At its free end the alternator's rotor runs in one ball bearing 6320 (100 x 215 x 47 mm). We need the end wall that carries this bearing and the exciter's fixed core. Distances run outward from the frame's end face.

- **Frame:** ring 1,090 mm outside, bore 920 mm, eight M16 on 1,045 mm.
- **Bearing:** from 13 to 60 mm. The engine locates the shaft, so the outer ring must slide 2 mm each way. Its cap seats at 67 mm with four M8 on 252 mm. Inward of the bearing the shaft is 120 mm thick.
- **Exciter core:** 470 mm across, near face at 120 mm, four M12 on 440 mm. Its air gap is only 1.5 mm.
- **Cowl:** four M8 screws at 472 mm radius, two level with the shaft and two 45° below it.

The bearing carries half of a rotor of about 2 t, so 10 kN, by estimate. Cooling air, about 2.5 m³/s, enters through this wall; the machine behind it has 0.124 m² of passage. Yearly need: 60.

Hub, wall, ribs and exciter posts come out of one sand mould in grey iron GJL-300. Bearing seat and exciter register both open outward and are turned in one set-up, because the 1.5 mm exciter gap depends on their being concentric. The frame spigot lies on the wall's other side, so it is turned first, and a ring bored to fit it then centres the casting on the lathe for the other two.

The seat's shoulder lies at 11 mm, 2 mm behind the bearing, which gives the inward float. Past it, a 122 mm hole leaves 1 mm round the shaft and holds the grease back.

Eight 190 mm holes in the 25 mm wall give 0.227 m², nearly twice the passage behind, and the air enters at 2.5 / 0.227 = 11 m/s. They weaken the wall, so eight 16 mm ribs run between them. These stand 33 mm proud at the hub and carry the bearing's load out toward the rim.

Four posts, 36 mm thick and 95 mm long, reach out to the exciter and leave the air free to pass. Lips 6 mm long, bored 470.05 mm, centre its core, and the M12 threads are 28 mm deep.

CAD program (FreeCAD, mm):

```python
"""End shield. x = 0 is its face on the frame, and outward is -x. The engine's thrust bearing locates the shaft, so the ball bearing floats between shoulder and cap. Lips on the posts centre the exciter."""

import math

import FreeCAD as App
import Part
from FreeCAD import Vector


def row(first, pitch, count):
    return [first + k * pitch for k in range(count)]


def polar(length, angle):
    return length * math.cos(math.radians(angle)), length * math.sin(math.radians(angle))


def bolt_circle(diameter, count, start=None):
    """Points on a circle, astride the centre lines unless start is given."""
    return [polar(diameter / 2, a) for a in row(180 / count if start is None else start, 360 / count, count)]


CLEAR = {5: 5.5, 6: 6.6, 8: 9, 10: 11, 12: 13.5, 16: 17.5, 20: 22, 24: 26}
CAST_FILLET, PILOT_PLAY = 6, 0.05  # the play of a spigot in its recess
SHELL_X = (-1560, -360)
RING_D, RING_BORE, RING_THICK, RING_BOLTS, RING_BOLT, RING_FLANGE = 1090, 920, 30, bolt_circle(1045, 8), (16, 50), 25
SPIGOT = 6
BEARING_X, BEARING, END_FLOAT = -1650, (100, 215, 47), 2  # 6320; its outer ring slides so far each way
BEARING_CAP_X = (BEARING_X - END_FLOAT - 11, BEARING_X - END_FLOAT - 5)
BEARING_CAP_SCREWS = bolt_circle(252, 4)
EXCITER_X = (-1790, -1710)
EXCITER_D = 470
(EXCITER_BOLTS, EXCITER_LIPS), EXCITER_BOLT, EXCITER_POST = (bolt_circle(circle, 4, 22.5) for circle in (440, EXCITER_D)), (12, 100), 36
SHIELD_X = SHELL_X[0] - RING_THICK
COWL_SCREWS = [polar(472, angle) for angle in (0, 180, 225, 315)]

X_AXIS = Vector(1, 0, 0)


def bosses(x, points, diameter, length):
    """Cylinders along x from the plane at x, at points (y, z); a negative length goes toward -x."""
    return [Part.makeCylinder(diameter / 2, abs(length), Vector(min(x, x + length), y, z), X_AXIS) for y, z in points]


def holes(shape, x, points, diameter, depth):
    return shape.cut(bosses(x, points, diameter, depth))


def turned(profile):
    """Revolves points (radius, x) about the x axis; a third number rounds that corner. The last corner is sharp."""
    corners = [Vector(point[1], point[0], 0) for point in profile]
    edges = []
    last = corners[-1]
    for k, point in enumerate(profile):
        corner = corners[k]
        if point[2:]:
            radius = point[2]
            back = (corners[k - 1] - corner).normalize()
            ahead = (corners[k + 1] - corner).normalize()
            half = back.getAngle(ahead) / 2
            inward = (back + ahead).normalize()
            start = corner + back * (radius / math.tan(half))
            middle = corner + inward * (radius / math.sin(half) - radius)
            end = corner + ahead * (radius / math.tan(half))
            edges.append(Part.LineSegment(last, start).toShape())
            edges.append(Part.Arc(start, middle, end).toShape())
            last = end
        else:
            edges.append(Part.LineSegment(last, corner).toShape())
            last = corner
    return Part.Face(Part.Wire(edges)).revolve(Vector(0, 0, 0), X_AXIS, 360)


hub, posts, shoulder = BEARING_CAP_X[1] - SHIELD_X, EXCITER_X[1] - SHIELD_X, BEARING_X + BEARING[2] + END_FLOAT - SHIELD_X
part = turned([(BEARING[1] / 2 + 2, hub), (145, hub), (150, -RING_FLANGE, CAST_FILLET), (RING_D / 2, -RING_FLANGE), (RING_D / 2, 0), (RING_BORE / 2 - 0.05, 0),
               (RING_BORE / 2 - 0.05, SPIGOT - 1), (RING_BORE / 2 - 1, SPIGOT), (440, SPIGOT), (434, 0), (150, 0, CAST_FILLET), (145, 12, CAST_FILLET),
               (61, 12), (61, shoulder + 8), (95, shoulder + 8), (95, shoulder), (BEARING[1] / 2, shoulder), (BEARING[1] / 2, hub + 3)])
part = holes(part, hub, BEARING_CAP_SCREWS, 8, 18)
part = holes(part, 0, bolt_circle(660, 8, 0), 190, -RING_FLANGE)
part = part.fuse(bosses(-RING_FLANGE, EXCITER_BOLTS, EXCITER_POST, posts + RING_FLANGE)
                 + bosses(-RING_FLANGE, EXCITER_LIPS, EXCITER_POST, posts + RING_FLANGE - SPIGOT)).removeSplitter()
part = holes(part, posts, [(0, 0)], EXCITER_D + PILOT_PLAY, -SPIGOT)

# ribs between the air holes
outline = [(hub + 8, 140), (-5, 140), (-5, 420), (-RING_FLANGE - 6, 420)]
rib = Part.Face(Part.makePolygon([Vector(x, y, -8) for x, y in outline + outline[:1]])).extrude(Vector(0, 0, 16))
part = part.fuse([rib.rotated(Vector(0, 0, 0), X_AXIS, angle) for angle in row(22.5, 45, 8)]).removeSplitter()

part = holes(part, posts, EXCITER_BOLTS, EXCITER_BOLT[0], 28)
part = holes(part, 0, RING_BOLTS, CLEAR[RING_BOLT[0]], -RING_FLANGE)
part = holes(part, 0, COWL_SCREWS, 8, -RING_FLANGE)

result = part.removeSplitter()
Part.show(result)
```
